This part joins a small robot gripper to the arm's wrist; 200 are needed a year. Its datum is the wrist face. The wrist has a 20 mm spigot and, on a 50 mm circle, three M4 threads at 30°, 150° and 270°, with a 2.5 mm dowel 30° to either side of any thread. Hexagon bolts are turned from the side. Three posts stand on the same circle at 90°, 210° and 330°. They are 6.35 mm across, coned at 118° to a 4.4 mm end that lies 3 mm above the datum, and tapped M4. A moving plate comes down to 14 mm above the datum. Gripper and load weigh 9.8 N and, held level, put about 1.2 N m on the part. Use is indoors, up to 40 °C.

The loads are small and the hole positions matter, so a solid PLA print with its holes cut afterwards suits 200 a year. It is printed with the wrist face on the bed.

The disc is 60 mm across and 6 mm thick. That leaves 3 mm for the post seats and 3 mm under the post ends for countersunk M4 heads, which lie 0.2 mm below the wrist face. The seats are 6.4 mm, close on the posts, so their walls help against bending; their drilled floors match the posts' cones.

The 20 mm bore is reamed to centre on the spigot. Six reamed 2.5 mm holes accept the dowel in any of its positions, and three 4.5 mm holes take the bolts.

The tight place is the rim: each 9 mm countersink leaves 0.5 mm to the edge, and only 0.2 mm at the face after the 0.3 mm chamfer.

The part in OpenSCAD (millimetres):

```openscad
// Flange. For a wrist plate with a 20 spigot, a 2.5 dowel and three M4 threads on a 50 circle; an ISO 9409-1 wrist needs an adapter.

$fn = 96;
eps = 0.01;

ARMS = [90, 210, 330];  // directions of the posts
LEAD_IN = 0.4;  // chamfer on the bore and the seats
M4_CLOSE = 4.2;  // under a post's end
M4_CLEAR = 4.5;
SINK_D = 9;  // 90 degree countersink: a DIN 7991 M4 head lies 0.2 under the face
DRILL_POINT = 118;
FLANGE_D = 60;
FLANGE_T = 6;
FLANGE_EDGE = 0.3;
FLANGE_BORE = 20;  // reamed: centres the gripper on the wrist's spigot
FLANGE_PIN_D = 2.5;  // reamed: an ISO 2338 dowel of the wrist, in any one of the six, clocks the gripper
POST_R = 25;  // circle of the posts and of the flange's holes
POST_SEAT_D = 6.4;  // drilled close, so that the seats' walls take the posts' bending
FLANGE_SEAT = 3;
POST_NOSE_D = 4.4;  // the ends are coned like the drilled floors of their seats: they centre there, and bear on 16 mm2

module polar(r, angle) {
    rotate(angle) translate([r, 0, 0]) children();
}

// Of a drill.
function point_length(d) = d / 2 / tan(DRILL_POINT / 2);

// A through hole along z, centred on the origin, with a lead-in at both mouths.
module bore_tool(d, length, lead = LEAD_IN) {
    r = d / 2;
    h = length / 2;
    rotate_extrude()
        polygon([
            [0, -h - eps], [r + lead, -h - eps], [r + lead, -h], [r, lead - h],
            [r, h - lead], [r + lead, h], [r + lead, h + eps], [0, h + eps]
        ]);
}

// How deep a post's seat has its full diameter.
function seat_wall(depth) = depth - point_length(POST_SEAT_D - POST_NOSE_D);

// A post's seat, down from z = 0.
module seat_tool(depth) {
    r = POST_SEAT_D / 2;
    wall = seat_wall(depth);
    rotate_extrude()
        polygon([
            [0, eps], [r + LEAD_IN, eps], [r + LEAD_IN, 0], [r, -LEAD_IN],
            [r, -wall], [0, -wall - point_length(POST_SEAT_D)]
        ]);
}

// A through hole up from z = 0, with a 90 degree countersink at its lower mouth.
module countersink_tool(d, sink_d, length) {
    rotate_extrude()
        polygon([
            [0, -eps], [sink_d / 2, -eps], [sink_d / 2, 0], [d / 2, (sink_d - d) / 2],
            [d / 2, length + eps], [0, length + eps]
        ]);
}

module through_hole(d) {
    translate([0, 0, -eps]) cylinder(d = d, h = FLANGE_T + 2 * eps);
}

module flange_blank() {
    r = FLANGE_D / 2;
    rotate_extrude($fn = 192)
        polygon([
            [0, 0], [r - FLANGE_EDGE, 0], [r, FLANGE_EDGE],
            [r, FLANGE_T - FLANGE_EDGE], [r - FLANGE_EDGE, FLANGE_T], [0, FLANGE_T]
        ]);
}

module flange() {
    difference() {
        flange_blank();
        translate([0, 0, FLANGE_T / 2]) bore_tool(FLANGE_BORE, FLANGE_T);
        for (arm = ARMS) {
            // for the wrist's ISO 4017 M4x12 hexagon bolts, which an open spanner turns from the side
            polar(POST_R, arm + 60) through_hole(M4_CLEAR);
            for (side = [-1, 1])
                polar(POST_R, arm + side * 30) through_hole(FLANGE_PIN_D);
            polar(POST_R, arm) {
                countersink_tool(M4_CLOSE, SINK_D, FLANGE_T);
                translate([0, 0, FLANGE_T]) seat_tool(FLANGE_SEAT);
            }
        }
    }
}

flange();
```
